A drone's battery, up to 100 g and 32 mm wide, is strapped down on a smooth anodised deck and must not slide or rub. Two identical pads go under it, one each side of the centre line, so 10,000 a year. Measured from the deck's centre line and from the stop at the battery's front end, strap rails begin 18.2 mm out. Flush screw heads, 4 mm across, lie on the centre line at the stop and 36 mm behind it, 18 mm out at 18 mm behind it, and 9.5 mm out at 53 mm behind it; the pads should leave all of them free. The strap pulls down with up to 60 N on each side of the battery. Expect air up to 35 °C and some damp.

Grip and a little give are all this piece has to provide, so it is 1 mm EPDM with an adhesive back, cut from strip on a steel-rule die. The rubber grips the pack's wrap and stands damp, and the adhesive holds the pad to the anodised deck.

The pad runs from 3.3 to 12.8 mm off the centre line and is 44.3 mm long. That leaves over 3 mm to the side screw heads and about 5 mm to the rail. Its ends slope, which keeps the outer corners away from the rear screws. The inner edge steps back to 6.6 mm along the middle.

Front and rear halves mirror each other, so the same piece turned half round serves the other side with its adhesive still down. Two pads give about 560 mm², and twice 60 N presses them with only 0.2 MPa.

CAD program (OpenSCAD, mm):

```openscad
// Battery pad, as it lies on the right.
//
// x = 0 is the deck's centre line, y = 0 is 27.1 mm behind the stop, with +y toward the stop, and z = 0 is the deck's top.

$fn = 96;

BATTERY_PAD = [[12.8, 17.2, 1.5], [3.3, 22.9, 1], [3.3, 16, 1.5], [6.6, 13.9, 1.5]];
BATTERY_PAD_T = 1;

function unit(v) = v / norm(v);

// The arc of radius r that rounds the corner p between its neighbours.
function arc(before, p, after, r) =
    let (
        a = unit(before - p),
        b = unit(after - p),
        half = acos(a * b) / 2,
        inward = unit(a + b),
        centre = p + inward * r / sin(half),
        middle = atan2(-inward.y, -inward.x),
        sweep = -sign(cross(a, b)) * (90 - half),
        steps = ceil($fn * (90 - half) / 180)
    )
    [for (i = [0 : steps])
        let (t = middle + sweep * (2 * i / steps - 1))
        centre + r * [cos(t), sin(t)]];

// The face inside corners [u, v, radius].
module outline(corners) {
    n = len(corners);
    points = [for (c = corners) [c.x, c.y]];
    polygon([for (k = [0 : n - 1])
        each arc(points[(k + n - 1) % n], points[k], points[(k + 1) % n], corners[k][2])]);
}

module pad() {
    mirrored = [for (k = [len(BATTERY_PAD) - 1 : -1 : 0])
        let (c = BATTERY_PAD[k]) [c.x, -c.y, c[2]]];
    linear_extrude(BATTERY_PAD_T)
        outline(concat(BATTERY_PAD, mirrored));
}

pad();
```
